Shelves of different kinds hang on the back of a robot's mast, at heights the customer chooses. Design what they hang on.

The mast is an aluminium box, 76 mm wide, with a 6 mm rear wall tapped M6 on its centre line at heights of 430, 500, 690, 880, 1,070 and 1,260 mm above the floor. A 3 mm plastic cover lies on that wall from 519 mm up, with an opening 46 mm wide that runs from its lower edge to 1,292 mm. The part should hide the cover's moulding marks beside that opening, 33 mm either side of the centre line, and put no load on the plastic.

Shelves bolt on with M6 slot nuts for a 6 mm slot, in two columns 48 mm apart. The usual one hangs lowest, its lower edge 412 mm up. With its load it weighs 430 N and tilts with 120 N m; at worst two nuts, 28 mm above its lower edge, take all of that. Hands and boxes rub along it. 2,000 a year.

The section is the same from end to end and heights must be free, so this is an extrusion in 6063 with two T-slots, sawn to 878 mm and anodised against rubbing.

The body is 76 x 13 mm and covers the marks. A 44 mm tongue, 3.5 mm deep, passes the cover and bears on the mast. The cover is 3 mm thick, so the body stands 0.5 mm off it. A 3 mm tongue would leave no gap: where the cover comes out a little thick, the rail's screws would clamp the plastic.

At worst each nut pulls with 120 / 0.028 / 2 = 2.1 kN. The slot's lips are 3 mm thick, and over the nut's 17 mm length they bend at roughly 70 MPa, less than half of what 6063-T6 stands. The slots are 9.75 mm deep, to take the nuts. That leaves a floor of 3.25 mm, which alone holds the outer lip beyond the tongue. Half a nut's pull, 1.07 kN, acts 6.2 mm out from the tongue; spread over some 50 mm of rail, it bends the floor at roughly 75 MPa, and 6063-T6 yields at 170 MPa. This sets the body's thickness: at 12 mm the floor would be 2.25 mm thick and bend at roughly 160 MPa, with too little to spare.

Down the middle runs a groove, 13 mm wide and 8 mm deep, that sinks the M6 heads so a shelf can lie flat anywhere. It leaves 8.5 mm of metal under them. Two shallow grooves in the front face clear what is left of the cover's gates.

CAD program (build123d, mm):

```python
"""Shelf rail, drawn where it sits on the robot: z is the height above the floor, x = 0 is the mast's centre line, and the mast's rear wall lies at y = -201 and faces +y."""

import math
from build123d import *

def tan(degrees):
    return math.tan(math.radians(degrees))


def both_x(*points):
    """The points and their twins across the centre plane."""
    return [(side * p[0], *p[1:]) for p in points for side in (1, -1)]


WALL = 3
CLEAR = {3: 3.4, 4: 4.5, 5: 5.5, 6: 6.6, 8: 9}  # clearance holes, ISO 273
MAST_BACK = -198
RAIL_W, RAIL_TONGUE, RAIL_Z = 76, 44, (412, 1290)
SPINE_Y = (-239, MAST_BACK - WALL)
RAIL_T, RAIL_SLOT_X, T_SLOT, RAIL_GROOVE = 13, 24, (6.2, 3, 11.6, 9.75), (13, 8)  # T-slot 6: opening, lip, width, depth
RAIL_BACK = MAST_BACK + 0.5  # the body stands this far off the cover, so that the screws can't clamp the plastic
RAIL_FACE, RAIL_RELIEF_X, RAIL_SCREWS = RAIL_BACK + RAIL_T, 33, [(0, z) for z in (430, 500, 690, 880, 1070, 1260)]
FROM_EDGE = (Align.CENTER, Align.MIN)


def level(z):
    return Plane.XY.offset(z)


def across(y):
    """The plane at y, drawn in x and z; its normal is -y."""
    return Plane.XZ.offset(-y)


def pegs(plane, points, d, height, draft=0.0, mode=Mode.ADD):
    """Round bosses or holes that rise from a plane, d across at the plane, narrowing by the draft."""
    way, end = plane.z_dir * math.copysign(1, height), d / 2 - abs(height) * tan(draft)
    seats = [Plane(plane.from_local_coords(p), z_dir=way) for p in points]
    for peg in [Solid.make_cone(d / 2, end, abs(height), s) if draft else Solid.make_cylinder(d / 2, abs(height), s) for s in seats]:
        add(peg, mode=mode)


def holes(plane, points, d, depth, draft=0.0):
    pegs(plane, points, d, depth, draft, Mode.SUBTRACT)


def rail_section():
    opening, lip, width, depth = T_SLOT
    with BuildSketch() as section:
        with Locations((0, RAIL_BACK)):
            RectangleRounded(RAIL_W, RAIL_T, 1, align=FROM_EDGE)
        with Locations((0, SPINE_Y[1])):
            RectangleRounded(RAIL_TONGUE, 2 * WALL, 0.5, align=FROM_EDGE)
        with Locations((0, RAIL_FACE)):
            RectangleRounded(RAIL_GROOVE[0], 2 * RAIL_GROOVE[1], 0.5, mode=Mode.SUBTRACT)
        with Locations(*both_x((RAIL_RELIEF_X, RAIL_BACK))):  # clears the gate marks of the rear cover
            RectangleRounded(6, 1.2, 0.5, mode=Mode.SUBTRACT)
        with Locations(*both_x((RAIL_SLOT_X, RAIL_FACE - lip))):
            Rectangle(opening, lip, align=FROM_EDGE, mode=Mode.SUBTRACT)
            RectangleRounded(width, depth - lip, 0.4, align=(Align.CENTER, Align.MAX), mode=Mode.SUBTRACT)
    return section.sketch


with BuildPart() as rail:
    extrude(level(RAIL_Z[0]) * rail_section(), amount=RAIL_Z[1] - RAIL_Z[0], dir=(0, 0, 1))
    holes(across(RAIL_FACE), RAIL_SCREWS, CLEAR[6], RAIL_FACE - SPINE_Y[1])

result = rail.part
```
